Design the pivot on which an arm cuff turns, 50° each way, under its hanger. The cuff belongs to a wearable support, and the pivot moves with every reach of the arm.

Start from the seat in the cuff's nylon shell, and count upward. Below the seat there is a recess 13.6 mm wide and 1.5 mm deep; padding and the wearer's arm lie right under it. Above the seat come 6.2 mm of shell, a 0.3 mm gap, 14.5 mm of nylon hanger and a loose nylon washer 1.6 mm thick. Shell and hanger are bored 8.3 mm, the washer 8.4 mm. There is open room above the washer.

The shell hangs from the hanger through this part, with a rated 48 N along its axis. It must come apart for service without damage. Expect sweat. 400 a year.

A flat head below and a clip above hold the stack together and still come apart.

The head is 13 mm across and 1.5 mm thick, so it fills the recess and does not press through the padding. On the ring of nylon round the bore, 48 N makes 48 / 79 = 0.6 MPa. The shank is 8 mm, with 0.3 mm of play in both nylon bores, so the cuff turns freely.

The stack adds up to 6.2 + 0.3 + 14.5 + 1.6 = 22.6 mm. There a groove 5 mm in diameter and 0.75 mm wide takes a 0.7 mm retaining ring. The neck sees only 48 / 19.6 = 2.4 MPa. The shank runs on about 2 mm past the groove to back the ring.

Loads this low allow aluminium, which keeps the weight off the arm. I turn it from 7075-T6 and hard anodise it, for a surface that stands sweat and rubbing in nylon.

The part in build123d (millimetres):

```python
"""Yaw pin, upright with its head down. z = 0 is the middle of the cuff; the seat in the shell, from which the brief counts, is at z = 52.5."""

from build123d import *

PLAY, EDGE = 0.05, 0.5
CUFF_DROP = 45
SHELL_CREST = 51
RAIL_Z = 16
PIVOT_UP = 4
PIVOT_BOSS_D = 17
YAW_D = 8
YAW_HEAD_D = 13
YAW_HEAD = 1.5
YAW_WASHER = (16, 8.4, 1.6)
PIVOT_Z = CUFF_DROP + RAIL_Z + PIVOT_UP
E_CLIP = {5: (11, 0.7), 8: (16, 1), 9: (18.5, 1.1)}
PIN_CLIP = 5


def stepped(start, *steps, edge=EDGE):
    """The (r, z) outline of a turned piece from steps of (diameter, up to z), with both ends chamfered."""
    ends = [start, *(z for _, z in steps)]
    points = [(d / 2, z) for (d, _), *pair in zip(steps, ends, ends[1:]) for z in pair]
    (r0, z0), (r1, z1) = points[0], points[-1]
    return [(r0 - edge, z0), (r0, z0 + edge), *points[1:-1], (r1, z1 - edge), (r1 - edge, z1)]


HANGER_HIGH = PIVOT_Z + PIVOT_BOSS_D / 2
YAW_GROOVE = (PIN_CLIP, HANGER_HIGH + YAW_WASHER[2], E_CLIP[PIN_CLIP][1] + PLAY)
YAW_PIN = stepped(SHELL_CREST, (YAW_HEAD_D, SHELL_CREST + YAW_HEAD), (YAW_D, YAW_GROOVE[1] + 3))
profile = YAW_PIN
bore = 0.0
grooves = [YAW_GROOVE]

with BuildPart() as piece:
    with BuildSketch(Plane.XZ):
        Polygon((bore / 2, profile[0][1]), *profile, (bore / 2, profile[-1][1]), align=None)
        for d, z, width in grooves:
            with Locations((d / 2, z)):
                Rectangle(d, width, align=Align.MIN, mode=Mode.SUBTRACT)
    revolve(axis=Axis.Z)

result = piece.part
```
